- Upper rear panel of a robotic mower's floating shell. It surrounds the control console, which belongs to the chassis below.
- Datum: ground under the rear axle; x right, y forward, z up, in mm.
- Outer seam to the hood, side and tail panels, through (±158, 246, 247), (±139, 120, 255), (±118, 0, 256), (±86, -115, 229), (±70, -153, 191) and (0, -158, 193).
- A trim panel joins at the front ends, which run inward from (±158, 246) to (±94, 165).
- The carrier below offers six screw seats at about (±117, 130), (±93, 15) and (±77, -84), near z 247, for 4.2 thread-forming screws from below.
- The console's rearmost lugs reach y -89, as far out as x ±28. The shell moves 6 each way against it.
- It bears only its own weight and handling knocks.
- Sun, rain, hosing; 20,000 a year.

The panel is always in view and in the sun, and it carries little. Black ASA, 3 mm thick, needs no paint.

It is a horseshoe that is open toward the front, so the console can be surrounded without a joint at the sides or rear. At the tail its opening lies at y -100 in the middle and curves to about -98.7 at x ±28, where it is 9.7 behind the console's lugs. After 6 of float, 3.7 remain. The inner edge turns down to between z 244 and 249, which hides the gap and stiffens the rim.

Behind the console the surface falls to the tail seam at z 193. A gap of 0.3 is left along the outer seam, so that shrinkage doesn't make the panels press on each other.

Six bosses hang about 12 below the wall and take the screws from below, so none shows on top. They and the turned-down edge draw in one direction, and an open-and-shut mould without slides is enough.

The model, in build123d:

```python
"""Top frame."""

import functools
import math
from bisect import bisect
from itertools import accumulate
from build123d import *

STEP = None
SKIN_WALL = 3.0
LOFT_RUN = 5
AT_RED_END = 380
AT_TAIL = 880
STATIONS = [*range(0, 200, 20), *range(200, 320, 10), *range(320, 550, 5), *range(550, 620, 10), *range(620, 700, 20), *range(700, AT_TAIL + 1, 10)]
SKIRT_LINES = {
    "hem": (0, [(0, 0, 451, 51), (80, 80, 444, 51), (160, 159, 425, 51), (215, 211, 402, 51), (255, 238, 370, 51), (310, 247, 312, 51), (380, 250, 215, 51), (450, 250, 110, 51), (530, 249, 48, 51), STEP,
                (580, 248, 20, 57), (640, 245, -10, 83), (700, 239, -50, 121), (760, 231, -82, 146), (810, 225, -99, 158)]),
    "belt": (4, [(0, 0, 450, 84), (80, 80, 443, 84), (160, 158, 424, 84), (215, 210, 401, 85), (255, 237, 369, 87), (310, 246, 315, 90), (380, 248, 228, 94), (440, 248, 145, 99), STEP,
                 (470, 246, 117, 116), (500, 243, 103, 150), (530, 239, 88, 178), (580, 235, 53, 208), (640, 232, -2, 224), (700, 229, -56, 214), (760, 225, -91, 189), (810, 222, -105, 166)]),
    "belt root": (4, [(0, 0, 449, 94), (80, 80, 442, 94), (160, 157, 423, 94), (215, 209, 400, 95), (255, 236, 368, 96), (310, 242, 315, 97), (380, 239, 234, 102), (440, 234, 158, 107), STEP,
                      (470, 231, 131, 122), (500, 228, 116, 153), (530, 230, 95, 179), (580, 229, 56, 212), (640, 223, -2, 229), (700, 218, -59, 220), (760, 210, -96, 196), (810, 205, -113, 172)]),
    "pad rim": (4, [(0, 0, 448, 104), (80, 80, 441, 105), (160, 156, 422, 107), (215, 208, 399, 110), (250, 232, 372, 114), STEP, (280, 237, 343, 128), (310, 235, 320, 152), STEP,
                    (340, 235, 280, 158), (380, 233, 235, 162), (440, 229, 176, 167), (500, 225, 124, 172), STEP, (530, 226, 99, 181), (580, 223, 58, 215), (640, 215, -2, 233), (700, 207, -61, 225), (760, 196, -98, 205), (810, 188, -120, 175)]),
    "pad root": (4, [(0, 0, 444, 111), (80, 79, 437, 112), (160, 154, 418, 114), (215, 205, 396, 117), (250, 227, 372, 121), STEP, (280, 231, 346, 135), (310, 231, 322, 158), STEP,
                     (340, 231, 280, 165), (380, 229, 235, 169), (440, 225, 176, 174), (500, 221, 124, 179), STEP, (530, 222, 101, 184), (580, 217, 60, 218), (640, 206, -2, 237), (700, 195, -62, 230), (760, 180, -99, 214), (810, 170, -127, 179)]),
    "shoulder": (3, [(0, 0, 437, 158), (80, 78, 430, 158), (160, 152, 411, 159), (215, 201, 390, 160), (255, 223, 363, 162), (310, 229, 322, 165), (380, 227, 235, 175), (440, 223, 176, 180), (500, 219, 124, 185), STEP,
                     (530, 219, 101, 187), (580, 211, 61, 220), (640, 197, -2, 241), (700, 182, -63, 237), (760, 164, -100, 223), (810, 152, -134, 182)]),
}
HOOD_LINES = {
    "hood seam": (0, [(0, 0, 435, 162), (80, 77, 428, 162), (160, 150, 409, 163), (215, 198, 388, 164), (255, 220, 362, 166), (310, 226, 322, 169), (380, 224, 235, 179), (440, 220, 176, 184), (500, 216, 124, 189), (520, 215, 108, 190), STEP,
                      (530, 215, 101, 193), (580, 205, 62, 222), (640, 188, -2, 244), (700, 168, -63, 243), (750, 149, -97, 235), STEP, (770, 144, -109, 225), (810, 134, -141, 184)]),
    "lip": (6, [(0, 0, 434, 179), (80, 76, 427, 179), (160, 149, 408, 180), (215, 196, 386, 181), (255, 218, 361, 182), (310, 224, 321, 184), (380, 222, 235, 191), (440, 218, 176, 195), (500, 213, 126, 199), STEP,
                (530, 207, 104, 204), (580, 181, 72, 235), (640, 156, 4, 249), (700, 143, -62, 247), (750, 134, -101, 236), STEP, (770, 131, -115, 223), (810, 122, -144, 185)]),
    "crown": (0, [(0, 0, 408, 212), (80, 70, 402, 212), (160, 137, 385, 213), (215, 177, 365, 215), (255, 197, 344, 217), (310, 203, 309, 221), (380, 202, 228, 227), (440, 197, 172, 230), (500, 190, 122, 231),
                  (530, 185, 102, 233), (580, 165, 66, 247), (640, 145, 2, 252), (700, 131, -62, 249), (750, 121, -104, 236), STEP, (770, 118, -119, 222), (810, 108, -147, 187)]),
    "hood top": (5, [(0, 0, 366, 232), (80, 62, 360, 232), (160, 117, 345, 233), (215, 148, 327, 235), (255, 164, 306, 238), (310, 170, 282, 241), (380, 169, 222, 247), (440, 165, 170, 251), (500, 160, 120, 253),
                     (530, 157, 98, 254), (580, 147, 60, 255), (640, 133, 0, 255), (700, 118, -64, 252), (750, 108, -107, 236), STEP, (770, 104, -122, 221), (810, 94, -150, 188)]),
}
TOP_LINES = {
    "top seam": (0, [(0, 0, 357, 235), (80, 60, 352, 235), (160, 111, 337, 236), (215, 140, 319, 238), (255, 154, 300, 241), (310, 159, 276, 244), (380, 158, 246, 247), (420, 155, 196, 251), STEP,
                     (450, 145, 170, 254), (500, 139, 120, 255), (580, 130, 58, 256), (640, 118, 0, 256), (700, 102, -66, 253), (740, 92, -100, 242), (760, 86, -115, 229), (790, 76, -139, 206), (810, 70, -153, 191), STEP, (811, 69, -153.3, 191), (840, 40, -156.6, 192), (880, 0, -158, 193)]),
    "rail edge": (3, [(0, 0, 350, 241), (80, 57, 345, 241), (160, 106, 331, 242), (215, 134, 314, 244), (255, 148, 296, 247), (310, 153, 272, 250), (380, 147, 226, 253), (420, 143, 190, 256), STEP,
                      (450, 133, 166, 261), (500, 129, 118, 262), (580, 119, 56, 263), (640, 107, 0, 263), (700, 94, -60, 261), (760, 82, -98, 258), (790, 64, -117, 253), (820, 42, -123, 251), (880, 0, -124, 251)]),
    "cover seam": (0, [(0, 0, 340, 244), (80, 54, 335, 244), (160, 100, 322, 245), (215, 126, 306, 247), (255, 139, 289, 250), (310, 144, 266, 252), (380, 130, 200, 257), (420, 127, 172, 260), STEP,
                       (450, 124, 150, 262), (500, 120, 108, 263), STEP, (550, 103, 68, 264), (640, 97, 0, 264), (700, 86, -58, 262), (760, 76, -94, 260), (790, 60, -111, 255), (820, 40, -117, 253), (880, 0, -118, 253)]),
    "ridge": (4, [(0, 0, 276, 257), (80, 36, 274, 257), (160, 70, 269, 257), (215, 92, 262, 257), (255, 105, 250, 257), (310, 111, 230, 258), (380, 114, 181, 260), (420, 114, 160, 261), STEP,
                  (450, 113, 142, 262), (500, 111, 106, 263), STEP, (550, 92, 66, 264), (640, 87, 0, 264), (700, 78, -56, 262), (760, 69, -89, 259), (790, 55, -104, 255), (820, 38, -110, 253), (880, 0, -111, 253)]),
    "opening": (0, [(0, 0, 268, 238), (80, 33, 266, 238), (160, 63, 261, 238), (215, 82, 254, 239), (255, 92, 242, 240), (310, 95, 218, 242), (380, 94, 165, 245), (420, 94, 148, 246), STEP,
                    (450, 93, 134, 247), (500, 91, 108, 248), STEP, (550, 75, 66, 249), (640, 71, 0, 249), (700, 65, -52, 248), (760, 59, -82, 247), (790, 49, -94, 245), (820, 35, -98, 244), (880, 0, -100, 244)]),
}
SCOOP = [(0, 0.1, 0), (310, 0.1, 0), (330, 0.12, 1), (372, 0.6, 4), (400, 0.68, 4), (460, 0.74, 2), (520, 0.76, 0), (AT_TAIL, 0.5, 0)]
SCOOP_BEVEL = 14
TAIL_END = 190
TAIL_STATIONS = [*range(0, 75, 15), *range(75, 100, 5), *range(100, TAIL_END + 1, 9)]
TAIL_LINES = {
    "hem": (0, [(0, 0, -174, 68), (40, 40, -173, 68), (80, 82, -171, 68), STEP, (100, 96, -164, 68), (130, 128, -158, 68), (160, 147, -145, 68), (TAIL_END, 151, -122, 70)]),
    "knee": (6, [(0, 0, -174, 88), (40, 40, -173, 88), (80, 82, -171, 88), STEP, (100, 96, -164, 88), (130, 128, -158, 88), (160, 148, -145, 88), (TAIL_END, 152, -122, 88)]),
    "waist": (8, [(0, 0, -162, 126), (40, 40, -161, 126), (80, 86, -158, 126), STEP, (100, 100, -155, 126), (130, 130, -150, 126), (160, 149, -139, 126), (TAIL_END, 153, -120, 126)]),
    "bulge": (6, [(0, 0, -173, 146), (40, 40, -172, 146), (80, 82, -169, 146), (100, 102, -166, 146), (130, 130, -160, 147), (160, 151, -144, 152), (TAIL_END, 157, -116, 152)]),
    "brow": (6, [(0, 0, -167, 160), (40, 40, -166, 160), (80, 80, -163, 160), (100, 100, -160, 160), (130, 128, -154, 161), (160, 149, -140, 165), (TAIL_END, 157, -113, 164)]),
    "top": (0, [(0, 0, -158, 192), (40, 40, -157, 191), (80, 76, -153, 189), (100, 98, -150, 187), (130, 126, -144, 184), (160, 147, -134, 181), (TAIL_END, 156, -111, 178)]),
}


def fair(keys, closed_at=None):
    """The smooth line through the keys, mirrored to negative stations, as a function of the station."""
    flip = lambda k, about=0: k and (2 * about - k[0], -k[1], *k[2:])
    beyond = [flip(k, closed_at) for k in keys[-2::-1]] if keys[-1][0] == closed_at else []
    keys = [flip(k) for k in keys[:0:-1]] + keys + beyond
    at, points, slopes = [], [], []
    for end, start in zip([i for i, k in enumerate(keys) if not k] + [len(keys)], [0] + [i + 1 for i, k in enumerate(keys) if not k]):
        t, p = [k[0] for k in keys[start:end]], [Vector(k[1:]) for k in keys[start:end]]
        h = [b - a for a, b in zip(t, t[1:])]
        d = [(b - a) / step for a, b, step in zip(p, p[1:], h)]
        m = d + d[-1:]
        for _ in range(14):
            m[0], m[-1] = (d[0] * 3 - m[1]) / 2, (d[-1] * 3 - m[-2]) / 2
            for i in range(1, len(h)):
                m[i] = ((d[i - 1] * 3 - m[i - 1]) * h[i] + (d[i] * 3 - m[i + 1]) * h[i - 1]) / (2 * (h[i - 1] + h[i]))
        at, points, slopes = at + t, points + p, slopes + m

    @functools.cache
    def point(station):
        i = min(max(bisect(at, abs(station)) - 1, 0), len(at) - 2)
        h = at[i + 1] - at[i]
        u = (abs(station) - at[i]) / h
        p = points[i] * ((1 + 2 * u) * (1 - u) ** 2) + slopes[i] * (h * u * (1 - u) ** 2) + points[i + 1] * (u * u * (3 - 2 * u)) + slopes[i + 1] * (h * u * u * (u - 1))
        return Vector(p.X * math.copysign(1, station), p.Y, p.Z)
    return point


def eased(table, station, column):
    """A table's value at a station, averaged over its neighbours so that it has no kinks."""
    def straight(t):
        i = min(max(bisect([row[0] for row in table], t) - 1, 0), len(table) - 2)
        a, b = table[i], table[i + 1]
        return a[column] + (b[column] - a[column]) * (t - a[0]) / (b[0] - a[0])
    return sum(straight(abs(station) + k) for k in range(-6, 7)) / 13


@functools.cache
def skin(tail=False):
    """All character lines from the hem upward: {name: (blend, line)}. The hood's crown is split along the scoop."""
    if tail:
        return {name: (blend, fair(keys)) for name, (blend, keys) in TAIL_LINES.items()}
    lines = {name: (blend, fair(keys, AT_TAIL)) for name, (blend, keys) in {**SKIRT_LINES, **HOOD_LINES, **TOP_LINES}.items()}
    low, crown, high = (lines[name][1] for name in ("lip", "crown", "hood top"))

    def flank(t, k):
        a, m, b = low(t), crown(t), high(t)
        top = eased(SCOOP, t, 1)
        foot = min(eased(SCOOP, abs(t) - SCOOP_BEVEL, 1), top + 0.02)
        foot, top = 0.9 * foot + 0.02, 0.9 * top + 0.12
        arc = lambda u, v: a * ((1 - u) * (1 - v)) + m * (u * (1 - v) + v * (1 - u)) + b * (u * v)
        inward = (b - a).cross(crown(t + 1) - crown(t - 1)).normalized() * -eased(SCOOP, t, 2)
        return [arc(0, foot) + inward * 0.5, arc(foot, foot) + inward, arc(top, top), arc(top, 1)][k]
    split = {name: (blend, functools.partial(flank, k=k)) for k, (name, blend) in enumerate([("lower flank", 40), ("scoop root", 3), ("scoop edge", 3), ("upper flank", 40)])}
    return {key: value for name, line in lines.items() for key, value in (split if name == "crown" else {name: line}).items()}


@functools.cache
def cage(station, first, last, gaps=(0, 0), tail=False, wall=SKIN_WALL):
    """The corners of the skin's section between two lines: outside, inside, and the blend of each."""
    names = list(skin(tail))
    blends, lines = zip(*[skin(tail)[name] for name in names[names.index(first):names.index(last) + 1]])
    outer = [line(station) for line in lines]
    along = [(line(station + 4) - line(station - 4)) * (1 if tail else -1) for line in lines]
    normals = [[along[j].cross(outer[i + 1] - outer[i]).normalized() for i in (j - 1, j) if 0 <= i < len(outer) - 1] for j in range(len(outer))]
    inner = [p - (n[0] + n[-1]) * (wall / (1 + n[0].dot(n[-1]))) for p, n in zip(outer, normals)]
    for end, beside, gap in ((0, 1, gaps[0]), (-1, -2, gaps[1])):
        shift = (outer[beside] - outer[end]).normalized() * gap
        outer[end], inner[end] = outer[end] + shift, inner[end] + shift * (6 if tail else 1)
    return outer, inner, [0, *blends[1:-1], 0]


def strips(corners, guide, blends):
    """A section as (corner number, control points): straights, and an arc at each blended corner."""
    out, start = [], corners[0]
    room = [0.9 / math.hypot(0.9 * (b - a).length, p + q) for a, b, p, q in zip(guide, guide[1:], blends, blends[1:])]
    for j in range(1, len(corners)):
        before = corners[j] + (corners[j - 1] - corners[j]) * (blends[j] * room[j - 1])
        out.append((j, [start, before]))
        start = before
        if blends[j]:
            start = corners[j] + (corners[j + 1] - corners[j]) * (blends[j] * room[j])
            out.append((j, [before, corners[j], start]))
    return out


def edge(points):
    return Edge.make_bezier(*points) if len(points) == 3 else Edge.make_line(*points)


def panel(*spans, gaps=(0, 0), ends=(0, 0), rake=0, tail=False):
    """A piece of the skin with its wall. Each span (from station, to station, lowest line, highest line) is lofted through its sections.
    rake drafts the steps between spans."""
    names, faces, open_ends = list(skin(tail)), [], []
    first, last = min((s[2] for s in spans), key=names.index), max((s[3] for s in spans), key=names.index)
    marks = sorted({side * t for t in (TAIL_STATIONS if tail else STATIONS) for side in (1, -1)} | {2 * AT_TAIL - t for t in STATIONS})
    for span in spans:
        low, high = (names.index(name) - names.index(first) for name in span[2:])
        sections, stations = [], [t for t in marks if span[0] <= t <= span[1]]
        for t in stations:
            t += ends[0] * (t == spans[0][0]) - ends[1] * (t == spans[-1][1])
            outer, inner, blends = cage(t if t <= AT_TAIL else t - 2 * AT_TAIL, first, last, gaps, tail)
            if rake and t in [s[1] for s in spans[:-1]]:
                inner = cage(t + math.copysign(rake, t), first, last, gaps, tail)[1]
            sections.append([[p for j, p in strips(side, outer, blends) if low < j <= high] for side in (outer, inner)])
        wires = [Wire([*map(edge, out), edge([out[-1][-1], inn[-1][-1]]), *(edge(p[::-1]) for p in inn[::-1]), edge([inn[0][0], out[0][0]])]) for out, inn in sections]
        cuts = [0, *(k for k, t in enumerate(stations) if 1 < k < len(wires) - 2 and min(abs(t), 2 * AT_TAIL - t) in (TAIL_STATIONS if tail else STATIONS)[::LOFT_RUN]), len(wires) - 1]
        faces += [face for a, b in zip(cuts, cuts[1:]) for face in Shell.make_loft(wires[a:b + 1]).faces()]
        open_ends += [pair for section in (sections[0], sections[-1]) for pair in zip(*section)]
    shared = lambda p: sum((p[0] - q[0]).length + (p[-1] - q[-1]).length < 1e-6 for q, _ in open_ends) > 1
    faces += [Face.make_surface_from_curves(edge(out), edge(inn)) for out, inn in open_ends if not shared(out)]
    return Solid(Shell(faces)).fix()


def on_skin(station, line, along=0, tail=False):
    """The middle of the wall and the outward normal, so far up the section from a character line."""
    names = list(skin(tail))
    first, last = ("hem", "top") if tail else ("top seam", "opening") if line in TOP_LINES else ("hem", "top seam")
    outer, inner, blends = cage(station, first, last, tail=tail)
    trace = lambda side: [p[0] * (1 - u) ** 2 + (p[1] if len(p) == 3 else (p[0] + p[1]) / 2) * (2 * u * (1 - u)) + p[-1] * u * u for _, p in strips(side, outer, blends) for u in (k / 16 for k in range(16))]
    out, inn = trace(outer), trace(inner)
    run = [0, *accumulate((b - a).length for a, b in zip(out, out[1:]))]
    corner = outer[names.index(line) - names.index(first)]
    goal = run[min(range(len(out)), key=lambda k: (out[k] - corner).length)] + along
    k = min(max(bisect(run, goal) - 1, 0), len(out) - 2)
    point, up = out[k] + (out[k + 1] - out[k]) * ((goal - run[k]) / (run[k + 1] - run[k])), out[k + 1] - out[k]
    round_about = skin(tail)[line][1](station + 4) - skin(tail)[line][1](station - 4)
    normal = up.cross(round_about).normalized() * (-1 if tail else 1)
    return point - normal * (SKIN_WALL / 2), normal


DRAFT = 1.0
BIG_PILOT = 3.3
BIG_BOSS = 8.4
CARRIER_TOP = 218
BOSS_LONG = 14
SHELL_BOSSES = {"Hood": [(200, "hood top", -8), (430, "hood top", -4), (560, "hood top", 0), (720, "hood top", 0)], "Frame": [(470, "ridge", -5), (620, "ridge", -5), (745, "ridge", -6)],
                "Trim": [(130, "rail edge", 3), (365, "cover seam", 5)], "Cover": [(70, "ridge", -14), (290, "ridge", -14)], "Tab": [(45, "hood top", -3)], "Side": [(700, "shoulder", 0)]}
SIDES = (1, -1)
CUT = Mode.SUBTRACT


def turned(profile, at=(0, 0)):
    """A profile (r, z) revolved about a vertical axis; (r, z, None) is the middle of an arc, and (r, z, radius) a round corner."""
    points, edges = [Vector(p[0], 0, p[1]) for p in profile], []
    for k, p in enumerate(profile):
        a, b = points[k - 1], points[k]
        if None in p:
            edges.append(Edge.make_three_point_arc(a, b, points[(k + 1) % len(points)]))
        elif None not in profile[k - 1]:
            edges.append(Edge.make_line(a, b))
    section = Face(Wire(edges))
    for point, radius in ((point, p[2]) for point, p in zip(points, profile) if p[2:] and p[2]):
        section = section.fillet_2d(radius, section.vertices().sort_by_distance(point)[:1])
    return Pos(*at) * Solid.revolve(section, 360, Axis.Z)


def peg(d, root, tip, at=(0, 0), draft=DRAFT, radius=0):
    """A round boss or core that is d across at its tip, whose edge may have a radius, and widens toward its root."""
    return turned([(0, root), (d / 2 + abs(tip - root) * math.tan(math.radians(draft)), root), (d / 2, tip, radius), (0, tip)], at)


def pilot(d, mouth, floor, at=(0, 0)):
    """A cored hole for a thread-forming screw, with a lead-in and 0.6 degrees of draft."""
    way, r = math.copysign(0.4, floor - mouth), d / 2 + 0.06
    return turned([(0, mouth - way), (r + 0.4, mouth - way), (r + 0.4, mouth), (r, mouth + way), (r - abs(floor - mouth) * 0.0105, floor), (0, floor)], at)


@functools.cache
def boss_spots(piece, sides=SIDES):
    """Where a panel's bosses meet it: (middle of the wall, normal, height of the boss's foot)."""
    spots = [on_skin(side * t, line, along) for t, line, along in SHELL_BOSSES[piece] for side in sides]
    return [(p, n, round(p.Z - BOSS_LONG) if p.Z - BOSS_LONG > CARRIER_TOP + 4 else CARRIER_TOP) for p, n in spots]


def add_bosses(spots):
    """Screw bosses that hang from a panel, their tops buried in its wall."""
    under = lambda solid, point, normal: solid.split(Plane(point, z_dir=normal), Keep.BOTTOM)
    add([under(peg(BIG_BOSS - 0.6, p.Z + 12, foot, (p.X, p.Y), 0.55), p, n) for p, n, foot in spots])
    add([pilot(BIG_PILOT, foot, max(p.Z - (0.5 + 1.6 * math.hypot(n.X, n.Y)) / n.Z, foot + 10.6), (p.X, p.Y)) for p, n, foot in spots], mode=CUT)


with BuildPart() as frame:
    add(panel((AT_RED_END, 2 * AT_TAIL - AT_RED_END, "top seam", "opening"), gaps=(0.3, 0)))
    add_bosses(boss_spots("Frame"))

result = frame.part
```
